Two cables leave the end of a linear motor's moving bar and flex with every stroke. This part holds their jackets so that no pull reaches the soldered cores.

- Seat: a step in the bar's underside, 50.8 mm wide, 10 mm long and 4.6 mm deep.
- Cables: 6.2 mm jackets, 15.3 mm either side of the middle. The step's face has a half-round groove of 3 mm radius for each.
- Tapped holes in the step: two M3, 6 mm either side of the middle, halfway along, with 7 mm of thread. The bar is anodised, but these threads are bare.
- Grip: squeeze the jackets by about a tenth, over at least 8 mm of the step's length.
- The outer edge must not cut a flexing jacket.
- Below: a fixed steel track passes 2.6 mm under the bar, which may sink 0.5 mm. Stay within 1 mm of the bar's underside.
- The part can be touched, so it must be earthed to the bar.
- 300 a year.

A block of 50.8 × 10 × 4.6 mm fills the step and lies flush, so nothing hangs toward the track. It is milled from 6061-T6 bar, tumbled to take off sharp edges, and hard anodised.

The grip comes from groove depth. The bar's groove is 3 mm deep and this one 2.6 mm, so a 6.2 mm jacket is closed to 5.6 mm, a tenth less. That leaves 2 mm of metal under the groove.

An 8 mm ball shape opens each outer mouth by 0.7 mm in radius. Instead of one square edge it leaves two blunt ones, of 139° where the ball meets the groove and 112° at the end face, and the tumbling rounds both.

The two M3 screws sit in 90° countersinks to stay flush. Anodising insulates, so the countersinks are masked and left bare, and the screws themselves connect the clamp to the bar's bare threads.

CAD program (CadQuery, mm):

```python
"""Cable clamp."""

import math
import cadquery as cq

WIDTH = 50.8
M3_CLEAR = 3.4
M3_SINK_D = 6.9
FORCER_L = 382
RELIEF_L = 10
BLADE_END = FORCER_L / 2
BAR_END = BLADE_END + RELIEF_L
GROOVE_D = 6
CABLE_X = 15.3
CLAMP_H = 4.6
CLAMP_BITE = 0.4  # the clamp's grooves are so much shallower than half round, and squeeze the jackets by 10%
MOUTH_D, MOUTH_FLARE = 8, 0.7  # a ball of this size flares the mouths of the grooves in bar and clamp
CLAMP_SCREW_X = 6
CLAMP_Y = BLADE_END + RELIEF_L / 2


def row(count, pitch):
    """Evenly spaced places, centred on zero."""
    return [(k - (count - 1) / 2) * pitch for k in range(count)]


GROOVE_XS = row(2, 2 * CABLE_X)
MOUTH_Y = BAR_END + math.sqrt((MOUTH_D / 2) ** 2 - (GROOVE_D / 2 + MOUTH_FLARE) ** 2)

grooves = (
    cq.Workplane("XZ", origin=(0, 0, CLAMP_H + CLAMP_BITE))
    .pushPoints([(x, 0) for x in GROOVE_XS])
    .circle(GROOVE_D / 2)
    .extrude(RELIEF_L / 2, both=True)
)
mouths = (
    cq.Workplane("XY", origin=(0, MOUTH_Y - CLAMP_Y, CLAMP_H + CLAMP_BITE))
    .pushPoints([(x, 0) for x in GROOVE_XS])
    .sphere(MOUTH_D / 2)
)

clamp = (
    cq.Workplane("XY")
    .box(WIDTH, RELIEF_L, CLAMP_H, centered=(True, True, False))
    .cut(grooves)
    .cut(mouths)
    .faces("<Z")
    .workplane(origin=(0, 0, 0))
    .pushPoints([(x, 0) for x in row(2, 2 * CLAMP_SCREW_X)])
    .cskHole(M3_CLEAR, M3_SINK_D, 90)
)

result = clamp
```
